This housing covers the works of a small electric gripper and carries it on a desktop arm, in dry, dusty rooms; 1,000 are needed a year. Measured from its rear face, centre line and open rim, two M3 wrist screws enter the rear face 9 mm off centre and 6.7 up, with 2 mm locating pins 5 mm above them; M2 cover screws sit 8.75 off centre at 9.3 and 35.3; 2 mm pivot dowels, 10 off centre at 19.3, reach 14 up and load the housing with 80 N each; and the drive pushes forward on the front wall's inner face, at 48.2, with 250 N. The works reach 14.6 up and stand on a carrier, whose 1.3 mm floor is clamped between the cover and the housing at the front cover screws; fingers lying 1.9 to 11.5 up swing out through both sides at the pivots and at 44.7, where 6.3 mm wide ears also pass, the finger beams run 12.8 off centre, and a lead leaves on the right at 4.9.

One rigid piece has to locate the wrist, the pivots and the thrust face, so I mill it from 6061-T6 and anodise it. It is 25 mm wide, which leaves 0.3 mm to each finger beam. The side walls are 1.3 mm and the roof 1 mm over a room 15 mm deep, enough for the works.

The front wall takes the drive's 250 N, so it is 1.8 mm thick, and from station 44.8 forward the roof is 4 mm thick to stiffen it. The room narrows in steps toward the roof, leaving posts for the screws and bosses for the pivots. The dowel seats are reamed to 2.03 mm with lead-ins, because both dowels must find them blind.

The windows are 12 mm high and open to the rim, so the housing drops over fingers already in place. The front ones are 7 mm wide and clear the ears by 0.35 mm each side. A notch and a round pocket on the right take the lead's grommet.

The model, in build123d:

```python
"""Housing, with its open rim on z = 0. A station is a distance forward of the rear face, toward -y."""

from math import acos, sin, tan
from build123d import *

WIDTH, LENGTH, HOUSING_H = 25, 50, 16
CORNER_R, TOP_CHAMFER = 2, 0.5
COVER_T = 1.52  # stock sheet of 0.06 inch
ROOT_WINDOW_W, SPUR_WINDOW_W, WINDOW_H = 7.2, 7, 12
ROOT_WINDOW, SPUR_WINDOW = 18.6, 44.7  # stations of their middles
WALL, FRONT_WALL, ROOF = 1.3, 1.8, 1  # the front wall takes the screw's thrust
INSIDE_R, BOSS_R = 2.1, 1.5
LINTEL = 44.8  # station from which the roof is thick; it stiffens the front wall and keeps in the pins that drive the fingers
SCREW_X, POST_R = 8.75, 2.2  # cover screws and their posts
REAR_SCREW, REAR_POST, FRONT_SCREW = 9.3, 11.1, 35.3  # stations
M2_CORE = 1.6
POST_THREAD, POST_DRILL = 5.2, 5.9  # from the rim
LEAD_IN = 0.3
RIM_LEAD = 0.4
MOUNT_X, MOUNT_D, MOUNT_CORE = 9, 3, 2.5  # 2 x M3, 18 apart, for the screws of the arm's wrist
MOUNT_THREAD, MOUNT_DRILL = 5.8, 6.6
LOCATOR_UP, LOCATOR_REAM, LOCATOR_DRILL = 5, 3, 3.6  # 2 H7 above each screw, for the wrist's round pin and diamond pin
PIN_D, RUN_D, PIN_CORE = 2, 2.03, 1.9  # the dowel, the reamed bores that it runs or slides in, and their drill
PILOT_REAM, PILOT_DRILL = 2.3, 2.9  # the pivot dowels' seats in the roof
PIVOT_SEAT = 2.5  # from the pivot to the edge of its boss
DRILL_SINK = 118  # a drill's point; it also makes the lead-ins beside a tall wall
PIVOT, PIVOT_X = 19.3, 10
FINGER_H = 9.6
FLOOR_T = 1.3
DECK_T = 1.9  # the thick rear of the floor, which holds the pivots and on which the fingers stand
LEAD_EXIT, NOTCH_W, NOTCH_H = 4.9, 5.2, 2.2  # station and size of the lead's way out, in the right side
PEG_X = 9.5
PEG_D = 4
PEG_H = 1.2
INSIDE_X = WIDTH / 2 - WALL
AXIS_Z = COVER_T + DECK_T + FINGER_H / 2
THRUST_FACE = LENGTH - FRONT_WALL
LOW = (Align.CENTER, Align.CENTER, Align.MIN)


def rounded(corners):
    """A face through corners (x, y, radius)."""
    bends = []
    for k, (x, y, r) in enumerate(corners):
        here = Vector(x, y)
        back, on = ((Vector(*corners[j % len(corners)][:2]) - here).normalized() for j in (k - 1, k + 1))
        half = acos(back.dot(on)) / 2
        run = r / tan(half)
        bends.append((here + back * run, here + (back + on).normalized() * (r / sin(half) - r), here + on * run, r))
    edges = []
    for (start, middle, end, r), following in zip(bends, bends[1:] + bends[:1]):
        if r:
            edges.append(Edge.make_three_point_arc(start, middle, end))
        if (following[0] - end).length > 1e-6:
            edges.append(Edge.make_line(end, following[0]))
    face = Face(Wire(edges))
    return face if face.normal_at().Z > 0 else -face


def symmetric(half):
    """A face from the corners (x, station, radius) of its right half, listed from rear to front."""
    return rounded([(-x, -s, r) for x, s, r in half] + [(x, -s, r) for x, s, r in reversed(half)])


def pair(x, station, z=0):
    return [(-x, -station, z), (x, -station, z)]


def body_outline():
    return symmetric([(WIDTH / 2, 0, CORNER_R), (WIDTH / 2, LENGTH, CORNER_R)])


def housing_room(posts, bosses, front=THRUST_FACE):
    """The room narrows toward the roof: past the front posts, then past the pivot bosses and the beams over the front windows"""
    post_x = SCREW_X - POST_R

    def boss(x, station, half, r):
        return [(INSIDE_X, station - half, INSIDE_R), (x, station - half, r), (x, station + half, r), (INSIDE_X, station + half, INSIDE_R)]

    half = [(post_x, WALL, INSIDE_R), (post_x, REAR_POST, BOSS_R), (INSIDE_X, REAR_POST, INSIDE_R)]
    if bosses:
        half += boss(PIVOT_X - PIVOT_SEAT, PIVOT, PIVOT_SEAT, BOSS_R)
        return symmetric(half + boss(post_x, FRONT_SCREW, POST_R, POST_R)[:2] + [(post_x, LINTEL, INSIDE_R)])
    if posts:
        half += boss(post_x, FRONT_SCREW, POST_R, POST_R)
    return symmetric(half + [(INSIDE_X, front, INSIDE_R)])


with BuildPart() as housing:
    with BuildSketch():
        add(body_outline())
    extrude(amount=HOUSING_H)
    chamfer(housing.edges().group_by(Axis.Z)[-1], TOP_CHAMFER)
    for posts, bosses, depth in ((False, False, FLOOR_T), (True, False, WINDOW_H), (True, True, HOUSING_H - ROOF)):
        with BuildSketch():
            add(housing_room(posts, bosses))
        extrude(amount=depth, mode=Mode.SUBTRACT)
    chamfer(housing.faces().sort_by(Axis.Z)[0].inner_wires()[0].edges(), RIM_LEAD)  # leads the rim over the works
    for station, width in ((ROOT_WINDOW, ROOT_WINDOW_W), (SPUR_WINDOW, SPUR_WINDOW_W)):
        with Locations((0, -station)):
            Box(WIDTH + 2, width, WINDOW_H, align=LOW, mode=Mode.SUBTRACT)
    with Locations((PEG_X, -LEAD_EXIT)):  # the lead's way out
        Box(WIDTH / 2, NOTCH_W, NOTCH_H, align=LOW, mode=Mode.SUBTRACT)
        Cylinder(PEG_D / 2, NOTCH_H + PEG_H, align=LOW, mode=Mode.SUBTRACT)
    with Locations(*[Location(p, (180, 0, 0)) for p in pair(PIVOT_X, PIVOT, WINDOW_H)]):  # seats of the pivot dowels
        CounterSinkHole(RUN_D / 2, RUN_D / 2 + LEAD_IN, PILOT_REAM, DRILL_SINK)
        Hole(PIN_CORE / 2, PILOT_DRILL)
    with Locations(*pair(SCREW_X, REAR_SCREW), *pair(SCREW_X, FRONT_SCREW)):  # M2 for the cover
        Cylinder(1, POST_THREAD, align=LOW, mode=Mode.SUBTRACT)
        Cylinder(M2_CORE / 2, POST_DRILL, align=LOW, mode=Mode.SUBTRACT)
    with Locations(*[Location(p, (90, 0, 0)) for p in pair(MOUNT_X, 0, AXIS_Z - COVER_T)]):  # wrist mount
        Cylinder(MOUNT_D / 2, MOUNT_THREAD, align=LOW, mode=Mode.SUBTRACT)
        Cylinder(MOUNT_CORE / 2, MOUNT_DRILL, align=LOW, mode=Mode.SUBTRACT)
    with Locations(*[Location(p, (-90, 0, 0)) for p in pair(MOUNT_X, 0, AXIS_Z - COVER_T + LOCATOR_UP)]):  # for the wrist's pins
        CounterSinkHole(PIN_D / 2, PIN_D / 2 + LEAD_IN, LOCATOR_REAM, 90)
        Hole(PIN_CORE / 2, LOCATOR_DRILL)

result = housing.part
```
